- Bearing housing at the tip of a swing arm; a tool post turns in it without end.
- Datum: wrist axis, z = 0 at the arm's top. The arm is an 80 mm square tube with a 3 mm wall; its end butts against the housing.
- Two taper roller bearings, 45 × 75 × 20 mm, cones' backs outward at z = 0 and z = −94.
- Under the lower one: shaft seal 55 × 75 × 8 mm. Over the upper one: tab washer and lock nut, 11.25 mm high, 69 mm across.
- A cap, held by three M3 screws, closes the top and resists 2 N m of drag.
- A rotating brake drum starts at z = −110.
- Worst load: about 1.3 kN m when the loaded arm hits its stop.
- Quantity: 40 a year.

The stop blow rules: 1.3 kN m over bearing centres 74 mm apart is about 18 kN on each cup. I turn the housing from S235 hollow bar, 88 mm outside, which leaves 6.5 mm of wall round the 74.97 mm press seats. Between them a 68 mm bore leaves 3.5 mm shoulders behind the cups.

The length is 125 mm. It runs from z = −104, which gives the seal 10 mm and clears the drum by 6, up to z = 21, where nut and washer have room under the cap. The arm therefore meets the housing over its middle 80 mm, with an edge to weld above and below.

The M3 threads lie on an 81.5 mm circle, the middle of the wall. The seats are bored after welding, because the arm's weld lies on one side and pulls them out of round.

The part in OpenSCAD (millimetres):

```openscad
// Wrist tube. Here z = 0 is its lower end, which lies at z = -104 from the arm's top.

$fn = 192;
eps = 0.01;

WRIST_BEARING = [45, 75, 20];
CUP_GRIP = 0.03;
WRIST_BORE = WRIST_BEARING[1] - CUP_GRIP;
WRIST_SEAL = [55, 75, 8];
WRIST_SEAL_ROOM = WRIST_SEAL[2] + 2;
WRIST_D = 88;
// (diameter, length) of each row, from the lower end up: outside, then inside
WRIST_TUBE = [
    [[WRIST_D, 125]],
    [[WRIST_BORE, WRIST_SEAL_ROOM + WRIST_BEARING[2]], [68, 54], [WRIST_BORE, 41]]
];
WRIST_CAP_PCD = 81.5;
M3_PITCH = 0.5;

OUTER_EDGE = 1;
INNER_EDGE = 0.5;


// Blind tapped hole down from z = 0, drilled three pitches deeper than the thread.
module tap(size, depth, pitch) {
    drill = size - pitch;
    drilled = depth + 3 * pitch;
    rotate_extrude()
        polygon([
            [0, eps],
            [size / 2, eps],
            [size / 2, -depth],
            [drill / 2, -depth],
            [drill / 2, -drilled],
            [0, -drilled - drill / 2 / tan(59)]
        ]);
}


// The turned piece; its ends and shoulders are chamfered.
module wrist_tube() {
    r = WRIST_D / 2;
    length = WRIST_TUBE[0][0][1];
    seat = WRIST_BORE / 2;
    land = WRIST_TUBE[1][1][0] / 2;
    z1 = WRIST_TUBE[1][0][1];
    z2 = z1 + WRIST_TUBE[1][1][1];
    c = OUTER_EDGE;
    e = INNER_EDGE;

    rotate_extrude()
        polygon([
            // outside, upwards
            [r - c, 0],
            [r, c],
            [r, length - c],
            [r - c, length],
            // inside, downwards
            [seat + e, length],
            [seat, length - e],
            [seat, z2],
            [land + e, z2],
            [land, z2 - e],
            [land, z1 + e],
            [land + e, z1],
            [seat, z1],
            [seat, e],
            [seat + e, 0]
        ]);
}


difference() {
    wrist_tube();

    // wrist cap screws
    for (a = [0, 120, 240])
        rotate([0, 0, a])
            translate([WRIST_CAP_PCD / 2, 0, WRIST_TUBE[0][0][1]])
                tap(3, 7, M3_PITCH);
}
```
